We need the feet on which the robot station of a bench cell stands. The station weighs about 40 kg and its arm jerks it sideways all day. Its base plate, 20 mm thick aluminium, must sit 14 mm above a flat aluminium plate, carried at four places. At each place an M8 screw comes down through the base and your part into the lower plate, and is tightened to about 15 kN. Separate dowels locate the station, so the feet only carry and clamp. The front screws stand 24 mm in from the base's front edge, and nothing should show beyond it. Dry indoor use. Four per cell, 240 a year.

Four places must share one height, and each must take a 15 kN clamp without sinking into aluminium. A plain round pad does both. It needs no turning into position, and a lathe faces both ends square.

I make it 40 across, which stays 4 inside the base's front edge. With the edges broken by 1, the face runs from 11 to 38 across, about 1,040 mm². 15 kN on that is 14 MPa, far below what 6061 bears. The weight of the station, about 100 N a pad, hardly counts. The wide face also resists rocking better than a narrow spacer tube.

The bore is 9, the normal clearance for M8, because the dowels do the locating. The height is the 14 asked for.

Turned from 6061 bar in two chuckings and anodised, it matches the plates it sits between.

The part in FreeCAD (millimetres):

```python
"""Station pad."""

import FreeCAD as App
import Part
from FreeCAD import Vector

PAD_D, PAD_H = 40, 14
CLEARANCE = {2.5: 2.9, 3: 3.4, 4: 4.5, 5: 5.5, 6: 6.6, 8: 9}
edge = 1

pad = Part.makeCylinder(PAD_D / 2, PAD_H)
bore = Part.makeCylinder(CLEARANCE[8] / 2, PAD_H + 2, Vector(0, 0, -1))
pad = pad.cut(bore)

# the edges of both ends broken
rims = [e for e in pad.Edges if isinstance(e.Curve, Part.Circle)]
pad = pad.makeChamfer(edge, rims)

result = pad
Part.show(result)
```
